Along the outside of a robot's deck and arm run 27 loose wires, ten of 1.2 mm and seventeen of 0.8 mm, which must be held at three places so that each joint keeps its own free loop. At each place a rubber grommet, 16.4 mm across and 6 mm long, already grips the wires, and a holder has to fix it to a flat plastic surface that offers no screw holes. The wires are in place before the grommet and cannot be threaded by their ends; the pull is that of a swinging harness, indoors, and three holders are needed a year.

With no screw holes, the holder is glued, so it gets a flat foot of 12 x 6 mm under a ring. The ring is 20 mm outside with a 16.5 mm bore, a close fit for the grommet, and 6 mm wide to match its length.

A closed ring would have to be threaded over the wires' ends. A 2.5 mm gap at the top lets them in one by one, the thickest being 1.2 mm. The grommet then slides in from the side along the wires, and it is far too large to leave through the gap. Nothing in the plain bore, 0.1 mm wider than the grommet, stops it from sliding out again endways, so it is glued into the ring once it is turned to suit the wires.

PA12 keeps the 1.75 mm thick ring tough when the harness tugs at it. Three pieces do not justify a mould, so they are printed. One shape serves all three places, since the grommet can be turned in the round bore to suit the way the wires lie.

The model, in FreeCAD:

```python
"""Wire clip."""

import math

import FreeCAD as App
import Part
from FreeCAD import Vector

CLIP_R = 10
CLIP_W = 6
CLIP_BORE = 16.5
FOOT = 6  # half the width of the flat foot
SLOT = 1.25  # half the width of the slot

bore_r = CLIP_BORE / 2
z = -CLIP_W / 2

foot_y = CLIP_R - math.sqrt(CLIP_R**2 - FOOT**2)
outer_y = CLIP_R + math.sqrt(CLIP_R**2 - SLOT**2)
inner_y = CLIP_R + math.sqrt(bore_r**2 - SLOT**2)

foot_left = Vector(-FOOT, 0, z)
foot_right = Vector(FOOT, 0, z)
side_left = Vector(-FOOT, foot_y, z)
side_right = Vector(FOOT, foot_y, z)
outer_left = Vector(-SLOT, outer_y, z)
outer_right = Vector(SLOT, outer_y, z)
inner_left = Vector(-SLOT, inner_y, z)
inner_right = Vector(SLOT, inner_y, z)

outline = [
    Part.LineSegment(foot_left, foot_right),
    Part.LineSegment(foot_right, side_right),
    Part.Arc(side_right, Vector(CLIP_R, CLIP_R, z), outer_right),
    Part.LineSegment(outer_right, inner_right),  # the wires go in one by one
    Part.Arc(inner_right, Vector(0, CLIP_R - bore_r, z), inner_left),
    Part.LineSegment(inner_left, outer_left),
    Part.Arc(outer_left, Vector(-CLIP_R, CLIP_R, z), side_left),
    Part.LineSegment(side_left, foot_left),
]
profile = Part.Face(Part.Wire([curve.toShape() for curve in outline]))
clip = profile.extrude(Vector(0, 0, CLIP_W))

result = clip
Part.show(result)
```
